A toy robot's eye is a hollow ABS cup, open at the front. Design the piece that closes it for good and gives a smooth, flat white face.

Taking the cup's brim as datum: the brim is 17.5 mm across, the opening is 14.8 mm, and the bore runs straight for 2.8 mm before it starts to narrow. The brim's edges are bevelled by 0.3 mm inside and out. An operator cements the piece in by hand, with no fixture, so it has to find its own centre. Children will press and pick at it. Two go into each robot, 200,000 a year.

Cement joins like to like best, so the lid is ABS, as the cup is. It is a disc 16.4 mm across and 1.2 mm thick, with its edge rounded by 0.5 mm. It ends about 0.5 mm inside the brim's edge, so a slight error in centring doesn't overhang and leave a lip to pick at.

A ring-shaped skirt behind the disc does the centring. It is 14.5 mm across, for 0.3 mm of play in the 14.8 mm opening, and 2.5 mm long, which stays within the straight part of the bore. It also adds area for the cement, since the disc alone rests on a narrow strip of brim. Its end is bevelled to start easily.

The skirt is a ring and not a solid plug, which leaves less plastic behind the face to shrink. A wall behind a show face should be at most about 60% of the face's thickness, or 0.7 mm behind this 1.2 mm disc. A skirt of 1.3 mm would be nearly twice that, and a ring would be likely to sink into the face. So the skirt is 0.7 mm thick where it meets the disc, and narrows to 0.6 mm toward its bevelled end. In the mould the face lies in the cavity, and the skirt keeps the lid on the core until it is ejected.

The model, in CadQuery:

```python
"""Eye lid. It lies on z = 0, where it is cemented to the cup's brim; its skirt centres it."""

import cadquery as cq

LEAD_IN = 0.4
EYE = 17.6
EYE_WALL = 1.4
LID, LID_THICK, LID_SKIRT, LID_PLAY = 16.4, 1.2, 2.5, 0.3
LID_SKIRT_WALL = 0.6  # and 0.1 more at its root: within 60% of the disc, so that no ring sinks into the face

r = (EYE - LID_PLAY) / 2 - EYE_WALL
skirt = [(r, 0), (r, LEAD_IN - LID_SKIRT), (r - LEAD_IN, -LID_SKIRT), (r - LID_SKIRT_WALL, -LID_SKIRT), (r - LID_SKIRT_WALL - 0.1, 0)]

result = (
    cq.Workplane("XZ")
    .moveTo(0, LID_THICK)
    .lineTo(LID / 2 - 0.5, LID_THICK)
    .tangentArcPoint((LID / 2, LID_THICK - 0.5), relative=False)
    .lineTo(LID / 2, 0)
    .polyline([*skirt, (0, 0)], includeCurrent=True)
    .close()
    .revolve(360, (0, 0), (0, 1))
)
```
